Inside the robot's base, a trunk of cables 40 mm thick must be held still before it loops and rises through the turning axis. Beyond this point it twists by 185° each way.

Use the turning axis and the underside of the base's roof as datum. The roof has two M8 threads at x 240, y ±30 mm. It is machined flat out to a radius of 265 mm, and screw heads take up everything within 200 mm. The cable clamp is a bought block, 30 mm long and 80 mm high, with two M6 screws 60 mm apart, one above the other. Its middle belongs 160 mm below the roof at y 25, and its back at x 215, facing outward. The trunk runs along y.

Allow for a 200 N tug from any side when the cables are drawn in. 300 a year.

An angle does this: one leg under the roof, one hanging down. I cut it from 6 mm S235, fold it once and zinc-plate it. At 300 a year that needs no special tool.

The short leg ends at x 254. With a width of 90 mm its corners are 258 mm from the axis, inside the machined area. The long leg stands at x 209 to 215, just outside the screw heads, and reaches 204 mm below the roof, so the whole clamp has backing.

The worst 200 N tug at the clamp is square to the sheet. It acts 157 mm below the upper leg's middle: 31 N m. Over 90 × 6 mm that is 58 MPa, well within mild steel. The 6 mm also gives the M6 threads enough depth to be tapped straight into the sheet, so nobody has to hold nuts inside the base. Two 9 mm holes take the M8 screws.

The part in build123d (millimetres):

```python
"""Base cable bracket. Folded about Z, which is level and is the brief's -y. Y points up, and the roof's underside lies at Y 270."""

from types import SimpleNamespace as Sizes
from build123d import *

PITCH = {3: 0.5, 4: 0.7, 5: 0.8, 6: 1, 8: 1.25, 10: 1.5, 12: 1.75, 16: 2, 18: 1.5, 20: 2.5, 24: 3}
CLEAR = {3: 3.4, 4: 4.5, 5: 5.5, 6: 6.6, 8: 9, 10: 11, 12: 13.5, 16: 17.5, 20: 22, 24: 26}
OUT_WALL = 35
BASE = Sizes(h=305, foot=35, seat=31, neck=302, wall=16, front=-440, front_w=340, front_h=220, rear=400, rear_w=220, rear_h=200, rear_roof=24, window=(110, 150), window_z=115)
BASE_BRACKET = Sizes(x=212, t=6, w=90, clamp_y=25, clamp_z=110, screws=((240, -30), (240, 30)))
TRUNK_D = 40
DOWN = (Align.CENTER, Align.CENTER, Align.MAX)
FLIP = Rot(180, 0, 0)
SIDE = Plane.YZ.location
FEATURES = []  # the machined features of the piece in hand, in order


def on(z, points=((0, 0),), down=False):
    """Places on the face at z, which looks up or down."""
    return [Pos(x, y, z) * (FLIP if down else Pos()) for x, y in points]


def within(frame, places):
    return [frame * place for place in places]


def place(shape, places, mode=Mode.ADD):
    add([shape.moved(at) for at in places], mode=mode)


def disc(d, z0, z1, points=((0, 0),), at=Pos(), mode=Mode.ADD):
    place(Solid.make_cylinder(d / 2, abs(z1 - z0)), within(at, on(min(z0, z1), points)), mode)


def note(kind, places, **sizes):
    FEATURES.append(Sizes(kind=kind, places=list(places), **sizes))


def drill(places, d, depth, through=True, kind="drill", pitch=0):
    note(kind, places, d=d, depth=depth, through=through, pitch=pitch)
    with Locations(*places):
        Cylinder(d / 2, depth, align=DOWN, mode=Mode.SUBTRACT)


def tap(places, d, depth, through=False, pitch=None):
    drill(places, d, depth, through, "tap", pitch or PITCH[d])


def folded(path, t, z0, z1):
    """Sheet of thickness t folded along a path through its middle, inner radius 1.5 t."""
    note("fold", [], path=path, t=t, radius=1.5 * t)
    with BuildSketch(Plane.XY.offset(z0)) as section:
        with BuildLine():
            FilletPolyline(*path, radius=2 * t)
        trace(line_width=t)
    extrude(section.sketch, z1 - z0, dir=(0, 0, 1))


BASE_ROOF = BASE.h - OUT_WALL


def pierce(d, points, x=None, y=None):
    """Holes through the leg of a bracket that lies at x, or at y; points are (along the leg, z)."""
    for along, z in points:
        disc(d, -5, 5, at=Pos(x, along, z) * Rot(0, 90, 0) if y is None else Pos(along, y, z) * Rot(90, 0, 0), mode=Mode.SUBTRACT)


def clamp_screws(d):
    return [(0, way * (d / 2 + 10)) for way in (1, -1)]


BASE_CLAMP = Pos(BASE_BRACKET.x + BASE_BRACKET.t / 2, BASE_BRACKET.clamp_y, BASE_BRACKET.clamp_z) * SIDE

b, z = BASE_BRACKET, BASE_ROOF - BASE_BRACKET.t / 2
with BuildPart() as bracket:
    folded([(b.screws[0][0] + 14, z), (b.x, z), (b.x, b.clamp_z - 44)], b.t, -b.w / 2, b.w / 2)
    pierce(CLEAR[8], b.screws, y=z)
    tap(within(Plane.XZ.location.inverse() * BASE_CLAMP, on(0, clamp_screws(TRUNK_D))), 6, b.t, True)

result = bracket.part
```
